The cleaning roller of a robot vacuum cleaner turns at 1,050 rpm, and its free end needs a bearing that comes out with it when the owner clears hair. The roller ends in an acetal journal 3.9 mm in diameter and 7.2 mm long. From the inner face of the housing's end wall as datum, the journal's shoulder lies 2.2 mm inside. The wall is 2 mm thick and has an opening 10.1 mm wide, open below and closed 5 mm above the axis. A saddle comes up from below to 4.97 mm under the axis, between 0.8 and 3.2 mm outside the datum. Beyond the wall about 10 mm is free. The bearing carries up to 8 N, runs dry among dust and hair, and must not turn. 50,000 a year.

A ball bearing would clog with hair and cost more than this load deserves. A plain bush in PA6 runs dry against the acetal journal, and unlike plastics wear each other less than like ones.

The body is a 9.9 mm square. It slides up into the opening, can't turn there, and is held by the saddle from below. A 13 mm square flange, 1.6 mm thick, lies between shoulder and wall with 0.6 mm of end play in all. It keeps the bush from passing out through the wall and covers the gap round the body against hair.

The bush is 8 mm long, so about 6.4 mm of journal runs in it. At 8 N the pressure is 8/(3.9 × 6.4) = 0.32 MPa and the surface speed 0.21 m/s, a product of 0.07 MPa m/s. Dry nylon bears about 0.1 on steel, and less on acetal, which carries off little heat, so this load is for short spells only. It comes with the drive's peak of 0.15 N m, which makes 0.15/0.0185 = 8.1 N at the roller's rim. At the rated 0.04 N m, load and product fall to about a quarter, 0.02 MPa m/s, which the bush can run at steadily. The bore is 4.1 mm wide, 0.2 mm more than the journal, so the bush pulls off easily when hair has to be cleared.

The part in CadQuery (millimetres):

```python
"""Roller bush. The journal's axis is z, which points out of the housing; z = 0 is the flange's face toward the roller, 1.8 inside the wall's inner face."""

import cadquery as cq

DRAFT = 0.6

flange = cq.Workplane("XY").box(13, 13, 1.6, centered=(True, True, False)).edges("|Z").fillet(2)

journal = (
    cq.Workplane("XY", origin=(0, 0, 1.6))
    .placeSketch(cq.Sketch().rect(9.9, 9.9).vertices().fillet(1))
    .extrude(8 - 1.6, taper=DRAFT)
)

bore = cq.Workplane("XY").circle(2.05).extrude(8)

result = flange.union(journal).cut(bore)
```
